The lower cabinet of our machine needs a flat top round its front, on which a sheet-metal hood of about 50 kg stands on a rubber seal.

Sizes are from the machine's middle, x forward. The cabinet's outside is at x = 600 and y = ±530 with 75 mm corner radii; at the rear the piece meets the tall cabinet at x = 48. It bears on the milled rim of a cast deck, which reaches to x = 535 and y = ±470. The rim's inner edge is at y = ±432, and in front an arch rises with its face at x = 495. M6 screws hold the hood to threads in the deck at x = 110, 270 and 430 on y = ±457, and at x = 522 on y = 0 and ±340. They pass through this piece. The cabinet is a weldment and may sit up to 5 mm off the casting. Coolant drips on it. We build 30 a year.

The deck carries the load, so the piece only has to be flat, cover the gap and weld well. I cut it by laser from 2 mm DC01 as one horseshoe, 1,060 mm wide and 552 mm long, open to the rear. One piece leaves no seam under the hood's seal. It needs no bends, and is painted with the cabinet once welded in.

The outer edge follows the cabinet, with its 75 mm corners. The inner edge runs at y = ±434 and x = 501. That puts 36 mm of it on the rim at the sides and 34 mm in front, and keeps it 6 mm off the arch, more than the 5 mm that the cabinet may be out.

The nine screw holes are 16 mm for the same reason: an M6 screw then has 5 mm of play all round, and the hood's screws always find their threads. The open joint along the inner edge gets a bead of sealant after fitting.

The model, in build123d:

```python
"""Ledge."""

from build123d import *

SIDES = {-1: "left", 1: "right"}
LENGTH, WIDTH = 1200, 1060
FRONT, FLANK = LENGTH / 2, WIDTH / 2
SHEET = 2  # thickness
STEP_X = 50  # where the tall cabinet ends and the hood begins
APRON_R = 75
HOOD_SCREWS = [(x, s * 457) for s in SIDES for x in (110, 270, 430)] + [(522, y) for y in (-340, 0, 340)]
LOOSE = {5: 12, 6: 13, 8: 16}  # wide holes by thread size; the M6 screws here pass through the widest, for 5 of play all round
ARCH_X = (455, 495)
TROUGH_Y = 432
CUT = Mode.SUBTRACT


def rounds(points, d, z0, z1, place=Location(), mode=Mode.ADD):
    with Locations(*[place * Pos(u, v, (z0 + z1) / 2) for u, v in points]):
        Cylinder(d / 2, abs(z1 - z0), mode=mode)


def holes(points, d, z0, z1, place=Location()):
    rounds(points, d, z0, z1, place, CUT)


def prism(sketch, z0, z1, place=Location(), mode=Mode.ADD):
    extrude(place * Pos(0, 0, z0) * sketch, amount=z1 - z0, dir=Plane(place).z_dir, mode=mode)


def outline(points):
    """A sketch through (u, v) or (u, v, corner radius)."""
    flat = [p[:2] for p in points]
    if sum(a[0] * b[1] - a[1] * b[0] for a, b in zip(flat, flat[1:] + flat[:1])) < 0:
        flat.reverse()
    with BuildSketch() as sketch:
        Polygon(*flat, align=None)
        for u, v, r in (p for p in points if len(p) == 3):
            fillet(sketch.vertices().sort_by_distance((u, v, 0))[0], r)
    return sketch.sketch


def horseshoe(back, front, half, r, front_in, half_in, r_in):
    """A flat rim round the front, open to the rear."""
    return outline([(back, -half), (front, -half, r), (front, half, r), (back, half), (back, half_in), (front_in, half_in, r_in), (front_in, -half_in, r_in), (back, -half_in)])


with BuildPart() as ledge:
    prism(horseshoe(STEP_X - SHEET, FRONT, FLANK, APRON_R, ARCH_X[1] + 6, TROUGH_Y + 2, 10), 0, SHEET)
    holes(HOOD_SCREWS, LOOSE[8], 0, SHEET)

result = ledge.part
```
